We need the upper housing of a splash-proof steering servo. It mounts the servo and holds the upper ends of its gear shafts. Datum: centre of the base, x toward the output, z up, mm.

- Lower housing: 40.7 x 20, seam z 24.4, locating lips 1.35 inside its edge, 0.6 O-ring in its top face, centred 0.95 inside the edge. Four 2 mm thread-forming screws, x ±17.65, y ±7.3, reach z 29.5.
- Chassis: open-ended holes, 49.5 x 10 pitch, 4.6 across, seated at z 26.5.
- Output, x 10.1: bearing 10 across, z 34.9 to 37.4, 205 N; 6 mm shaft with 0.8 O-ring; wheel 17 across, top z 31.6.
- Stop pin: 2 mm, on a 5.9 radius, tip z 34.4; stops 95 degrees either side of +x, 283 N.
- Pin seats: 4.03 x 1.6, undersides z 34.4, x -1 and -10.45.
- Wheel, x -1: 15.3 across, top z 34.15.
- Wheel, x -10.45: 15.7 across, z 24.6 to 26.1; its pinion, 5 across, reaches z 34.3.
- Label: 9.8 x 6.6.
- Arm sweeps above z 39.7.

50,000 a year.

Bearing, pin seats and end stops must keep their places relative to each other, so one moulding holds them all. PA6-GF30 is stiff and takes the screw threads directly, in 1.7 mm pilots.

The side walls are 1.3 mm. The output wheel needs 0.2 mm of running room, so the wall is relieved around it. The roof falls in terraces, and the ceiling steps down with them, which keeps most of it between 1.15 (under the label) and 2.1 mm thick for moulding. From x -18 to -12.8, near y ±5, it is still 3 mm thick and can sink. Before the tool is cut, the ceiling there must rise from z 33.6 to 34.7, out to a line from x -18, y ±4.2 to x -12.8, y ±6.1, which leaves about 2 mm and stays 1 mm inside the roof's step.

A hexagonal boss rises to z 39.4, just under the arm. It gives height for the O-ring gland, 7.25 mm across, which squeezes the 0.8 mm cord by 21% on the shaft.

The two stop blocks are tied to both roof and side wall, which share the 283 N. Each is hollowed to the pin's round to spread the contact, and cored so that the side wall does not sink.

The 2.5 mm ears are flush with the sides, with a rib between the holes.

The model, in FreeCAD:

```python
"""Top case."""

import math

import FreeCAD as App
import Part
from FreeCAD import Vector

LENGTH, WIDTH, HEIGHT = 40.7, 20, 39.4  # standard-size servo bay
CORNER_R, DRAFT = 0.6, 0.5
UPPER_SEAM = 24.4
SCREW_X, SCREW_Y = 17.65, 7.3
SCREW_HOLE, SCREW_PILOT, PILOT_TOP, COLUMN_R = 2.1, 1.7, 34, 1.9
BREAK, LEAD_IN = 0.15, 0.3
EAR_SPAN, EAR_Z, EAR_T, EAR_R = 55, 26.5, 2.5, 0.8
EAR_PITCH_X, EAR_PITCH_Y, EAR_HOLE, EAR_SLOT = 49.5, 10, 4.6, 2.8
RIB_SPAN, RIB_W, RIB_H = 48, 1.8, 1
EAR_TOP = EAR_Z + EAR_T
TAIL_Z, WING_Z, PANEL_Z, PLATE_Z = 35.3, 36.2, 37, 37.3
WING_X, PANEL_X, PANEL_Y = -13.8, -17.9, 4.15
KEEL_TAIL, KEEL_NOSE = (WING_X, 6.85), (-1.1, 4.9)  # the line on which the scales end
SCALES = [(-15.4, WING_X, 36.65), (-10.3, -8, 36.8), (-6.2, -4.3, PANEL_Z)]  # x at the panel, x at the keel, height
TAIL_STEPS = [([(-21, 5.4), (-15.7, 7.7), (WING_X, 7.7)], 35.7), ([(-21, 4.2), KEEL_TAIL, KEEL_NOSE], 36.5)]
PLATE_OUTLINE, PLATE_FLANK = [(-3.5, 0), (-1.4, 5.1), (5.3, 11.5), (22, 11.5)], 18
EDGE_Y, PLATE_SLOPE, TAIL_SLOPE, END_SLOPE = 8.3, 40, 35, 48  # where the long chamfers start; degrees below level
CORNER_CUT, FACET_CUT, FACET_SLOPE, END_BLEND = 1.5, 3.9, 45, 2
NOTCH_X, NOTCH_PITCH, NOTCH_W, NOTCHES = -5, 4, 1.9, 3
LABEL_X, LABEL_L, LABEL_W, LABEL_R, LABEL_T, LABEL_PLAY = -10.4, 9.8, 6.6, 0.5, 0.15, 0.1
HEX_Z = 38.4
LOWER_HEX, UPPER_HEX = (8.4, 7.1), (5.85, 5)  # corner radius at the foot and at the top
MESH_1 = dict(module=0.3, teeth=(10, 52), shift=(0.4, -0.4), topping=(0.2, 0), face=1.2)
MESH_3 = dict(module=0.4, teeth=(10, 37), shift=(0.4, -0.275), topping=(0.1, 0.1), face=2.2)
MESH_4 = dict(module=0.6, teeth=(10, 27), shift=(0.2, -0.2), topping=(0.1, 0.1), face=5)  # 206 N at stall: 230 MPa in the roots of the brass teeth


def centres(mesh):
    return mesh["module"] * (sum(mesh["teeth"]) / 2 + sum(mesh["shift"]))


def wheel_tip_r(mesh):
    return mesh["module"] * (mesh["teeth"][1] / 2 + 1 + mesh["shift"][1] - mesh["topping"][1])


OUTPUT_X = 10.1
MIDDLE_X = OUTPUT_X - centres(MESH_4)
OUTER_X = MIDDLE_X - centres(MESH_3)
STOP_ANGLE = 95
DECK_Z, DECK_T = 22.5, 1.3
DECK_UNDER = DECK_Z - DECK_T
PIN_D = 2
SEAT_D = 4
SEAT_L = 1.6
SEAT_BOSS_D = 6
SEAT_PROUD = 0.1
END_FLOAT = 0.1  # at each end of each gear, and of the output shaft
THRUST = 0.15
WHEEL_GAP = 0.5  # over the first wheel, which can float up by 0.2
PINION_1_FACE = 2.3
PINION_3_FACE = 5.45
SPIGOT_1 = MESH_1["face"]
SPIGOT_3 = MESH_3["face"] + THRUST
GEAR_1_Z = DECK_UNDER + SEAT_L + END_FLOAT
WHEEL_2_Z = GEAR_1_Z + MESH_1["face"] + WHEEL_GAP
GEAR_3_Z = GEAR_1_Z + SPIGOT_1 + PINION_1_FACE + END_FLOAT
ROOF_SEAT_Z = GEAR_3_Z + PINION_3_FACE + SPIGOT_3 + END_FLOAT
OUTPUT_Z = WHEEL_2_Z
HUB_H = 2
UPPER_BEARING = (6, 10, 2.5)
UPPER_BEARING_Z = 34.9
BEARING_PLAY = 0.01
RELIEF, RELIEF_STEP = 0.2, 1  # keeps a shoulder off the other ring
STOP_R = 5.9
STOP_D = 2
WHEEL_4_TOP = HUB_H + MESH_4["face"]
TOP_WALL, TAIL_CEILING, WING_CEILING, CEILING = 1.3, 33.6, 34.7, 35.7
WING_VAULT = [(-18, 3.8), (-12.8, 3.8), (-12.8, 11), (21, 11)]
PLATE_VAULT = [(-17.3, 3.8), (-0.5, 3.8), (3.5, 7.6), (14, 7.6), (18.2, 3.4)]
BEARING_BOSS_D, POCKET_D, SHAFT_HOLE = 12.2, UPPER_BEARING[1] + 2 * BEARING_PLAY, 6.2
GLAND_D = 7.25
GLAND_TOP = 38.4
WHEEL_ROOM, BLOCK_GAP = 0.2, 0.3
BLOCK_X, BLOCK_Y, BLOCK_SETBACK = 3, 4.6, 0.2  # a stop block bears 283 N at stall, with 100 MPa in its sharpest corner
BLOCK_CORE, BLOCK_CORE_AT = (2.6, 1.6), (5.7, 7.7)  # keeps the side wall from sinking
SCREW_PLACES = [(x * SCREW_X, y * SCREW_Y) for x in (1, -1) for y in (1, -1)]


def tan(degrees):
    return math.tan(math.radians(degrees))


def lean(height):
    """How far a drafted wall moves over that height."""
    return height * tan(DRAFT)


def both_sides(half):
    """An outline from its half at +y, which runs toward +x."""
    return [(x, -y, *r) for x, y, *r in half if y] + half[::-1]


def rectangle(length, width, r=0, at=(0, 0)):
    """The corners of a rectangle about a point, with their radius."""
    return [(at[0] + x * length / 2, at[1] + y * width / 2, r) for x, y in ((1, 1), (-1, 1), (-1, -1), (1, -1))]


def outline(corners, z, inset=0):
    """The edges round anticlockwise corners, each given as x, y and, if it is rounded, a radius."""
    points = [Vector(x, y, z) for x, y, *_ in corners]
    up = Vector(0, 0, 1)
    bends = []
    for i, (_, _, *radius) in enumerate(corners):
        u = (points[i] - points[i - 1]).normalize()
        v = (points[(i + 1) % len(points)] - points[i]).normalize()
        at = points[i] + (up.cross(u) + up.cross(v)) * (inset / (1 + u.dot(v)))
        if radius and radius[0]:
            r = radius[0] - inset if u.cross(v).z > 0 else radius[0] + inset
            half = u.getAngle(v) / 2
            inward = (v - u).normalize()
            reach = r * math.tan(half)
            bends.append((at - u * reach, at + inward * (r / math.cos(half) - r), at + v * reach))
        else:
            bends.append((at,))
    edges = []
    for i, bend in enumerate(bends):
        if len(bend) == 3:
            edges.append(Part.Arc(*bend).toShape())
        start, end = bend[-1], bends[(i + 1) % len(bends)][0]
        if (end - start).Length > 1e-6:
            edges.append(Part.LineSegment(start, end).toShape())
    return edges


def prism(corners, z, height):
    return Part.Face(Part.Wire(outline(corners, z))).extrude(Vector(0, 0, height))


def drafted(corners, z, height, degrees=DRAFT):
    """A prism whose walls lean inward on the way up."""
    foot = outline(corners, z)
    top = outline(corners, z + height, height * tan(degrees))
    faces = [Part.Face(Part.Wire(foot)), Part.Face(Part.Wire(top))]
    for low, high in zip(foot, top):
        a, b = low.valueAt(low.FirstParameter), low.valueAt(low.LastParameter)
        c, d = high.valueAt(high.LastParameter), high.valueAt(high.FirstParameter)
        if isinstance(low.Curve, Part.Circle):
            turn = math.degrees(low.LastParameter - low.FirstParameter)
            faces += Part.makeLine(a, d).revolve(low.Curve.Center, low.Curve.Axis, turn).Faces
        else:
            faces.append(Part.Face(Part.makePolygon([a, b, c, d, a])))
    return Part.Solid(Part.Shell(faces))


def box(length, width, height, z=0, x=0, y=0):
    """A box that stands centred on a point."""
    return Part.makeBox(length, width, height, Vector(x - length / 2, y - width / 2, z))


def keel(x):
    (x0, y0), (x1, y1) = KEEL_TAIL, KEEL_NOSE
    return x, y0 + (y1 - y0) * (x - x0) / (x1 - x0)


def on_slope(shape, at, heading, degrees):
    """Puts a shape on the plane through a point that falls toward a heading; its x runs level."""
    turn = App.Rotation(Vector(0, 0, 1), heading + 90) * App.Rotation(Vector(1, 0, 0), degrees)
    return shape.transformed(App.Placement(Vector(*at), turn).toMatrix())


def room_plan(length, width, boss_r):
    """A room's outline, less the four screw columns."""
    x, y = SCREW_X - boss_r, SCREW_Y - boss_r
    return both_sides([(-length / 2, y), (-x, y, boss_r), (-x, width / 2), (x, width / 2), (x, y, boss_r), (length / 2, y)])


def hexagon(radius, turn, z):
    angles = [math.radians(turn + 60 * i) for i in range(6)]
    return Part.Wire(outline([(OUTPUT_X + radius * math.cos(a), radius * math.sin(a)) for a in angles], z))


def top_skin():
    """The outside of the top case, as one solid."""
    # terraces of the roof
    skin = box(EAR_SPAN + 2, WIDTH + 4, TAIL_Z - UPPER_SEAM, UPPER_SEAM)
    wing = ([(WING_X, WIDTH / 2 + 1), (OUTPUT_X, WIDTH / 2 + 1)], WING_Z)
    scales = [([(-LENGTH / 2, PANEL_Y), (inner, PANEL_Y), keel(outer), KEEL_NOSE], z) for inner, outer, z in SCALES]
    terraces = [prism(both_sides(half), TAIL_Z, z - TAIL_Z) for half, z in [wing, *TAIL_STEPS, *scales]]
    terraces.append(drafted(both_sides(PLATE_OUTLINE), WING_Z, PLATE_Z - WING_Z, PLATE_FLANK))
    terraces.append(prism(both_sides(PLATE_OUTLINE), TAIL_Z, WING_Z - TAIL_Z))
    for terrace in terraces:
        skin = skin.fuse(terrace).removeSplitter()

    # sides, flush with the ears
    skin = skin.common(drafted(rectangle(EAR_SPAN, WIDTH, EAR_R), UPPER_SEAM, HEIGHT - UPPER_SEAM))

    # end walls below and above the ears
    below = box(EAR_SPAN + 2, WIDTH + 2, EAR_Z - UPPER_SEAM, UPPER_SEAM)
    below = below.cut(prism(rectangle(LENGTH, WIDTH, CORNER_R), UPPER_SEAM, EAR_Z - UPPER_SEAM))
    below = below.cut(box(LENGTH - 2 * CORNER_R, WIDTH + 2, EAR_Z - UPPER_SEAM, UPPER_SEAM))
    skin = skin.cut(below)
    x, y, corner = LENGTH / 2, WIDTH / 2 + 1, CORNER_CUT + 1
    tower = both_sides([(-x, y - corner), (corner - x, y), (x - corner, y), (x, y - corner)])
    above = box(EAR_SPAN + 2, WIDTH + 4, HEIGHT - EAR_TOP, EAR_TOP)
    skin = skin.cut(above.cut(drafted(tower, EAR_TOP, HEIGHT - EAR_TOP)))

    # the sloping tail, blended into the end wall
    skin = skin.cut(on_slope(box(WIDTH + 2, 9, 3), (PANEL_X, 0, PANEL_Z), 180, END_SLOPE)).removeSplitter()
    level_edges = [
        e for e in skin.Edges
        if EAR_TOP + 1 < e.CenterOfMass.z < TAIL_Z and e.BoundBox.XLength < 0.01 and e.BoundBox.ZLength < 0.01
    ]
    skin = skin.makeFillet(END_BLEND, [min(level_edges, key=lambda e: e.CenterOfMass.x)])

    # long chamfers, notches and the corner facets
    facet_x = (LENGTH + WIDTH) / 2 - FACET_CUT - EDGE_Y
    tail_l = LENGTH / 2 + WING_X
    for side in (1, -1):
        y = side * EDGE_Y
        cuts = [
            on_slope(box(LENGTH + 2, 6, 3), (0, y, PLATE_Z), side * 90, PLATE_SLOPE),
            on_slope(box(2 * tail_l, 3, 2, y=-1.5), (WING_X - tail_l, y, TAIL_Z), side * 90, TAIL_SLOPE),
        ]
        for i in range(NOTCHES):
            notch = box(NOTCH_W, 5, 2, x=(i - (NOTCHES - 1) / 2) * NOTCH_PITCH)
            cuts.append(on_slope(notch, (NOTCH_X, y, WING_Z), side * 90, PLATE_SLOPE))
        cuts.append(on_slope(box(8, 6, 2), (-facet_x, y, TAIL_Z), side * 135, FACET_SLOPE))
        cuts.append(on_slope(box(8, 6, 2), (facet_x, y, PLATE_Z), side * 45, FACET_SLOPE))
        for tool in cuts:
            skin = skin.cut(tool)
    skin = skin.removeSplitter()

    # two-level hexagonal boss
    for (foot, top), z0, z1, turn in ((LOWER_HEX, PLATE_Z, HEX_Z, 0), (UPPER_HEX, HEX_Z, HEIGHT, 30)):
        skin = skin.fuse(Part.makeLoft([hexagon(foot, turn, z0), hexagon(top, turn, z1)], True, True))

    # label recess
    label = rectangle(LABEL_L + 2 * LABEL_PLAY, LABEL_W + 2 * LABEL_PLAY, LABEL_R + LABEL_PLAY, (LABEL_X, 0))
    skin = skin.cut(prism(label, PANEL_Z - LABEL_T, LABEL_T))

    # ribs and open holes of the ears
    skin = skin.fuse(drafted(rectangle(RIB_SPAN, RIB_W, RIB_W / 3), EAR_TOP, RIB_H, 5)).removeSplitter()
    for i in (1, -1):
        for j in (1, -1):
            x, y = i * EAR_PITCH_X / 2, j * EAR_PITCH_Y / 2
            skin = skin.cut(Part.makeCone(EAR_HOLE / 2, EAR_HOLE / 2 + lean(2 * EAR_T), EAR_T, Vector(x, y, EAR_Z)))
            skin = skin.cut(Part.makeCone(EAR_HOLE / 2 - BREAK, EAR_HOLE / 2 + BREAK, 2 * BREAK, Vector(x, y, EAR_TOP - 2 * BREAK)))
            skin = skin.cut(box(EAR_SPAN - EAR_PITCH_X, EAR_SLOT, EAR_T, EAR_Z, i * EAR_SPAN / 2, y))
    return skin.removeSplitter()


def stop_blocks(foot):
    """Two blocks, tied to roof and side wall, that fill the corner between the third wheel and the bearing's way in; each is hollowed to the round of the stop pin."""
    height = CEILING - foot
    stop_x = OUTPUT_X + STOP_R * math.cos(math.radians(STOP_ANGLE))
    stop_y = STOP_R * math.sin(math.radians(STOP_ANGLE))
    length, width = stop_x - BLOCK_SETBACK - BLOCK_X, WIDTH / 2 - BLOCK_Y
    plan = rectangle(length, width, at=(BLOCK_X + length / 2, BLOCK_Y + width / 2))
    block = Part.makeLoft([Part.Wire(outline(plan, CEILING)), Part.Wire(outline(plan, foot, lean(height)))], True, True)
    for x, r in ((MIDDLE_X, wheel_tip_r(MESH_3) + BLOCK_GAP), (OUTPUT_X, POCKET_D / 2 + LEAD_IN)):
        block = block.cut(Part.makeCone(r + lean(height), r, height, Vector(x, 0, foot)))
    block = block.cut(Part.makeCone(STOP_D / 2 + lean(height), STOP_D / 2, UPPER_BEARING_Z - foot, Vector(stop_x, stop_y, foot)))
    core = rectangle(*BLOCK_CORE, BLOCK_CORE[1] / 2, BLOCK_CORE_AT)
    block = block.cut(drafted(core, foot, WING_CEILING - foot).removeSplitter())
    return [block, block.mirror(Vector(0, 0, 0), Vector(0, 1, 0))]


def top_room():
    """The gear chamber, with its seats and pilot holes"""
    bearing_top, seat_foot = UPPER_BEARING_Z + UPPER_BEARING[2] + END_FLOAT, ROOF_SEAT_Z + SEAT_PROUD
    wheel_r, wheel_top = wheel_tip_r(MESH_4) + WHEEL_ROOM, OUTPUT_Z + WHEEL_4_TOP + BLOCK_GAP
    room = drafted(room_plan(LENGTH - 2 * TOP_WALL, WIDTH - 2 * TOP_WALL, COLUMN_R), UPPER_SEAM, CEILING - UPPER_SEAM)
    wheel_h = wheel_top - UPPER_SEAM
    room = room.fuse(Part.makeCone(wheel_r + lean(wheel_h), wheel_r, wheel_h, Vector(OUTPUT_X, 0, UPPER_SEAM))).removeSplitter()

    # the ceiling follows the terraces
    for vault, z in ((WING_VAULT, TAIL_CEILING), (PLATE_VAULT, WING_CEILING)):
        room = room.cut(box(LENGTH, WIDTH, CEILING - z, z).cut(prism(both_sides(vault), z, CEILING - z)))

    # bosses for the bearing and the pin seats, and the end stops
    room = room.cut(Part.makeCylinder(BEARING_BOSS_D / 2, CEILING - UPPER_BEARING_Z, Vector(OUTPUT_X, 0, UPPER_BEARING_Z)))
    for x in (MIDDLE_X, OUTER_X):
        room = room.cut(Part.makeCylinder(SEAT_BOSS_D / 2, CEILING - seat_foot, Vector(x, 0, seat_foot)))
    for block in stop_blocks(wheel_top):
        room = room.cut(block)
    room = room.removeSplitter()

    # bearing pocket, O-ring gland and shaft hole
    hollows = []
    at = Vector(OUTPUT_X, 0, UPPER_BEARING_Z)
    for d, top in ((POCKET_D, bearing_top), (UPPER_BEARING[1] - RELIEF_STEP, bearing_top + END_FLOAT), (GLAND_D, GLAND_TOP), (SHAFT_HOLE, HEIGHT)):
        hollows.append(Part.makeCylinder(d / 2, top - UPPER_BEARING_Z, at))
    hollows.append(Part.makeCone(POCKET_D / 2 + LEAD_IN, POCKET_D / 2, LEAD_IN, at))
    hollows.append(Part.makeCone(GLAND_D / 2 + RELIEF, GLAND_D / 2, RELIEF, Vector(OUTPUT_X, 0, bearing_top + END_FLOAT)))

    # pockets for the pin seats, with room for the middle pin's end
    for x in (MIDDLE_X, OUTER_X):
        hollows.append(Part.makeCylinder(SEAT_D / 2, SEAT_L - SEAT_PROUD, Vector(x, 0, seat_foot)))
        hollows.append(Part.makeCone(SEAT_D / 2 + BREAK, SEAT_D / 2, LEAD_IN, Vector(x, 0, seat_foot)))
    hollows.append(Part.makeCylinder(PIN_D / 2 + RELIEF, RELIEF, Vector(MIDDLE_X, 0, ROOF_SEAT_Z + SEAT_L)))
    for x, y in SCREW_PLACES:
        at = Vector(x, y, UPPER_SEAM)
        pilot_h = PILOT_TOP - UPPER_SEAM
        hollows.append(Part.makeCone(SCREW_PILOT / 2, SCREW_PILOT / 2 - lean(pilot_h), pilot_h, at))
        hollows.append(Part.makeCone(SCREW_HOLE / 2, SCREW_PILOT / 2 - BREAK, 2 * LEAD_IN, at))
    for hollow in hollows:
        room = room.fuse(hollow)
    return room.removeSplitter()


case = top_skin().cut(top_room()).removeSplitter()

result = case
Part.show(result)
```
